Design the bed that locates gel holder, sample plate and wash trough on the deck of an electrophoresis analyser (150 a year). From the lying holder's trunnion axis (x), centre line (y) and deck (z), in mm: the holder, 76 wide and 6 thick, ends at x 108, rests at z 17 and has ears 10 x 103 at x 0; a cold plate 79 x 57, radius 5, rises through the bed at x 55.5, within a seal 3 high and 3.5 wide, squeezed to 3; plate and trough, 28 x 76, with left and right front corner cut by 6, stand at x -37 and -70, z 9; spring contacts 4 x 16, at 300 V, sit at x 20 and 91, y 44, below electrode bars that must stop at z 23.5. The deck, 3 thick, has holes for six M4 screws at x -53.5, -13 and 104, y ±44, and the tips of two M3 screws stand 2 above it at x 55.5, y ±42. Hooks 109 apart pass outside, and 5% acetic acid, bleach and 65 °C reach it.

The bed must insulate 300 V and stand acid, bleach and 65 °C, so it is polypropylene. At 150 a year it is milled from block, without a mould.

The nest is 76.6 mm wide, which gives 0.3 mm of play a side, and 1.5 mm chamfers lead the holder in. Slots right across the bed at head and toe let the ears through and leave no inside corner against the toe. An 85 x 63 mm recess, 3.5 mm deep, takes the seal. Plate and trough drop 4 mm into pockets whose cut corners keep them from being swapped.

The top face, at 23.5 mm, stops the bars. Each contact is pressed into a 3.9 mm hole. Only a 3 mm hole for its lead runs on through the last 7.5 mm, which keeps live metal off the deck. A width of 100 mm clears each hook by 4.5 mm. M4 screws hold the bed from below.

The model, in build123d:

```python
"""Bed. Its origin lies on the deck and the centre line; the lying holder's trunnion axis is at x = NEST_X, which is 42."""

from build123d import *

PLATE = 3
HOLDER_L = 108
HOLDER_W = 76
HOLDER_T = 6
HEAD = 5
GEL_X = (16, 95)
RIDGE_X = (20, 91)
TROUGH_X = -28
SAMPLE_X = 5
NEST_X = 42
GEL_Z, BED_X, BED_W, BED_H, SHELF_H, SEAT_Z, NEST_LEAD = 20, (-47, 155), 100, 23.5, 13, 9, 1.5
NEST_Z = GEL_Z - HOLDER_T / 2
SEAL = 3
SEAL_SEAT = 3.5
WARE_L = 76
WARE_W = 28
WARE_KEY = 6
PLAY, LEAD_IN, PRESS, TIP_ROOM = 0.3, 0.8, 0.1, 5  # in the plastic pieces
COLD_X = NEST_X + sum(GEL_X) / 2
COLD_L = GEL_X[1] - GEL_X[0]
COLD_W = 57
SINK_BASE = 5
CONTACT_Y = 44
CONTACT_D = 4
CONTACT_L = 16
LEAD_HOLE = 3
X, Y, Z = Vector(1, 0, 0), Vector(0, 1, 0), Vector(0, 0, 1)
CUT, SIDES = Mode.SUBTRACT, (-1, 1)


def at(x, y, z, out=Z, along=None):
    """A place whose z axis points out."""
    return Plane((x, y, z), x_dir=along or (Y if out.X else X), z_dir=out).location


def on(place, places):
    return [place * p for p in places]


def rect(x0, x1, y0, y1, r=0):
    return [(x0, y0, r), (x1, y0, r), (x1, y1, r), (x0, y1, r)]


def centred(length, width, r=0, x=0, y=0):
    return rect(x - length / 2, x + length / 2, y - width / 2, y + width / 2, r)


def pad(outline, z0, z1, plane=Plane.XY, mode=Mode.ADD):
    """Sketches an outline of corners (x, y) or (x, y, radius), and extrudes it from z0 to z1 above the plane."""
    with BuildSketch(plane.offset(z0)) as sketch:
        Polygon(*[p[:2] for p in outline], align=None)
        for x, y, r in [p for p in outline if p[2:] and p[2]]:
            fillet(sketch.vertices().sort_by_distance((x, y, 0))[0], r)
    extrude(sketch.sketch, z1 - z0, dir=plane.z_dir, mode=mode)


def boss(d, z0, z1, places=(Location(),), mode=Mode.ADD):
    with Locations(*on_each(places, Pos(0, 0, (z0 + z1) / 2))):
        Cylinder(d / 2, z1 - z0, mode=mode)


def on_each(places, shift):
    return [p * shift for p in places]


def bore(d, places, depth=10):
    boss(d, -depth, 0, places, CUT)


def mirrored(outline):
    """An outline's right half, and its left half after it."""
    return outline + [(-x, *rest) for x, *rest in outline[::-1]]


CONTACTS = [Pos(NEST_X + x, CONTACT_Y, BED_H) for x in RIDGE_X]
BED_SCREWS = [at(x, s * 44, -PLATE, -Z) for x in (29, 146) for s in SIDES] + [at(-11.5, s * 44, -PLATE, -Z) for s in SIDES]
SINK_SCREWS = [at(0, s * 42, -SINK_BASE, -Z) for s in SIDES]


def ware(key, grow=0, x=0):
    """The outline of sample plate (-1) and trough (1), each keyed by a front corner of its own."""
    w, n, r = WARE_W / 2 + grow, WARE_L / 2 + grow, 3.2 + grow
    return [(x + key * u, v, r) for u, v in ((w, WARE_KEY - n), (w - WARE_KEY, -n), (-w, -n), (-w, n), (w, n))][::-key]


def cold_outline(grow=0, x=0):
    return centred(COLD_L + 2 * grow, COLD_W + 2 * grow, 5 + grow, x)


side, toe = HOLDER_W / 2 + PLAY, NEST_X + HOLDER_L + PLAY
with BuildPart() as bed:
    pad(rect(*BED_X, -BED_W / 2, BED_W / 2), 0, BED_H)
    pad(rect(BED_X[0], NEST_X - 18, -BED_W / 2, BED_W / 2), SHELF_H, BED_H, mode=CUT)
    for key, x in zip(SIDES, (SAMPLE_X, TROUGH_X)):
        pad(ware(key, PLAY, x), SEAT_Z, SHELF_H, mode=CUT)
    chamfer([e for w in bed.faces().filter_by(Axis.Z).sort_by(Axis.Z)[-2].inner_wires() for e in w.edges()], LEAD_IN)
    pad(mirrored([(side, NEST_Z), (side, BED_H - NEST_LEAD), (side + NEST_LEAD, BED_H)]), NEST_X, toe, Plane.YZ, CUT)
    for span in (NEST_X - HEAD - 0.5, NEST_X + HEAD + 4), (toe - 9, toe):  # for the holder's ears, and for its toe as it tips
        pad(rect(*span, -BED_W / 2, BED_W / 2), NEST_Z, BED_H, mode=CUT)
    pad(cold_outline(PLAY, COLD_X), 0, NEST_Z, mode=CUT)
    pad(cold_outline(SEAL, COLD_X), NEST_Z - SEAL_SEAT, NEST_Z, mode=CUT)
    bore(CONTACT_D - PRESS, CONTACTS, CONTACT_L)
    bore(LEAD_HOLE, CONTACTS, BED_H)
    bore(TIP_ROOM, on(Pos(COLD_X, 0, SINK_BASE), SINK_SCREWS), 4)
    bore(4, BED_SCREWS, PLATE + 10)

result = bed.part
```
